- Closes the body of a 28 kg quadcopter and ties its four arm mounts together. 200 a year.
- Datum: body centre; x right, y rearward.
- Arm mounts lie on the four diagonals, 60 mm wide, from radius 189 to 235. Each has six M4 threads at radii 196, 212 and 228, 25 to either side.
- At peak thrust each arm pushes inward on the plate with 1.5 kN.
- M3 posts below: (±148, 0), (0, ±148), (±92, ±35). M3 deck posts above: (±114, ±73).
- Four side walls, 1.5 thick, are centred 158 from the middle. Each has two tabs 20 long, at ±70 along it, and is already fixed at its lower edge.
- A cover seats on top, from 172 to 194 across.
- Controller and power board below, within x ±42 and y -66 to 55, must be reached from above.
- A cable grommet for a 20 mm hole in a 3 mm panel sits at (0, 116).

The load is a push in the plate's own plane, so a flat sheet does the work. I rout it from 3 mm phenolic laminate, the grommet's panel thickness. Six M4 screws share 1.5 kN, which is 250 N each on 4 x 3 mm, or about 21 MPa in bearing.

The outline is a square 326 across with a lobe 70 wide over each mount, out to radius 238. That leaves 10 mm from the screws' centres to the edge and no idle material between arms.

The hatch is 140 across, which uncovers both boards and stays under the cover. Its corners are cut by 28, which keeps more plate on the diagonals, where the arms push.

Wall slots have 0.2 play and a 0.4 chamfer on the underside, because eight tabs must find them at once. Nothing is bonded here, so the plate lifts off for service.

The model, in build123d:

```python
"""Top plate."""

import math
from build123d import *

CLEAR = {2.5: 2.9, 3: 3.4, 4: 4.5}
PLATE_T = 3
BODY_HALF, LOBE_R, LOBE_HALF, LOBE_CORNER = 163, 238, 35, 5
HATCH_HALF, HATCH_CUT, HATCH_CORNER = 70, 28, 8
WALL_AT = 158
WALL_T = 1.5
TAB_W = 20
TAB_PLAY = 0.2
SLOT_LEAD = 0.4
WALL_TABS = (-70, 70)
WALL_POSTS = [(148, 0), (0, 148), (-148, 0), (0, -148)]
COVER_POSTS = [(x, y) for x in (-92, 92) for y in (-35, 35)]
BODY_POSTS = WALL_POSTS + COVER_POSTS
DECK_POSTS = [(x, y) for x in (-114, 114) for y in (-73, 73)]
DECK_LEAD = (0, 116)
GROMMET_HOLE = 20
ROOT_R = 235
ROOT_SCREWS = [(x, y) for x in (-39, -23, -7) for y in (-25, 25)]
ARMS = {"front left": (-135, 107), "front right": (-45, 117), "rear right": (45, 116), "rear left": (135, 117)}  # bearing, fold


def sin(angle):
    return math.sin(math.radians(angle))


def cos(angle):
    return math.cos(math.radians(angle))


def outline(*corners):
    """A polygon; a third number rounds its corner."""
    with BuildSketch() as face:
        Polygon(*[c[:2] for c in corners], align=None)
        for x, y, radius in (c for c in corners if len(c) > 2):
            fillet(face.vertices().sort_by_distance((x, y, 0))[0], radius)
    return face.sketch


def octagon(half, cut, *radius):
    quarter = [(half, half - cut), (half - cut, half)]
    return outline(*[(x * cos(a) - y * sin(a), x * sin(a) + y * cos(a), *radius) for a in (0, 90, 180, 270) for x, y in quarter])


def turned(x, y, angle):
    return x * cos(angle) - y * sin(angle), x * sin(angle) + y * cos(angle)


ROOT_HOLES = [turned(ROOT_R + x, y, bearing) for bearing, _ in ARMS.values() for x, y in ROOT_SCREWS]
WALL_SLOTS = [(*turned(x, -WALL_AT, a), a) for a in (0, 90, 180, 270) for x in WALL_TABS]


def holes(size, places):
    with Locations(*places):
        Circle(CLEAR[size] / 2, mode=Mode.SUBTRACT)


def tab_slots():
    """The corners of a tab run into the slot's round ends."""
    width = WALL_T + TAB_PLAY
    with Locations(*[Location((x, y, 0), angle) for x, y, angle in WALL_SLOTS]):
        SlotCenterToCenter(TAB_W + TAB_PLAY - math.sqrt(width**2 - WALL_T**2), width, mode=Mode.SUBTRACT)


def slot_rims(face):
    return [edge for wire in face.inner_wires() if min(tuple(wire.bounding_box().size)[:2]) < 2 * WALL_T for edge in wire.edges()]


def grommet_hole(place):
    with Locations(place):
        Circle(GROMMET_HOLE / 2, mode=Mode.SUBTRACT)


def body_outline():
    """A square with a lobe over each root mount."""
    root = BODY_HALF * math.sqrt(2) - LOBE_HALF
    lobe = [(root, -LOBE_HALF), (LOBE_R, -LOBE_HALF), (LOBE_R, LOBE_HALF), (root, LOBE_HALF)]
    return outline(*[(*turned(x, y, bearing), LOBE_CORNER) for bearing, _ in ARMS.values() for x, y in lobe])


with BuildPart() as plate:
    with BuildSketch():
        add(body_outline())
        add(octagon(HATCH_HALF, HATCH_CUT, HATCH_CORNER), mode=Mode.SUBTRACT)
        holes(4, ROOT_HOLES)
        holes(3, BODY_POSTS + DECK_POSTS)
        tab_slots()
        grommet_hole(DECK_LEAD)
    extrude(amount=PLATE_T)
    chamfer(slot_rims(plate.faces().sort_by(Axis.Z)[0]), SLOT_LEAD)

result = plate.part
```
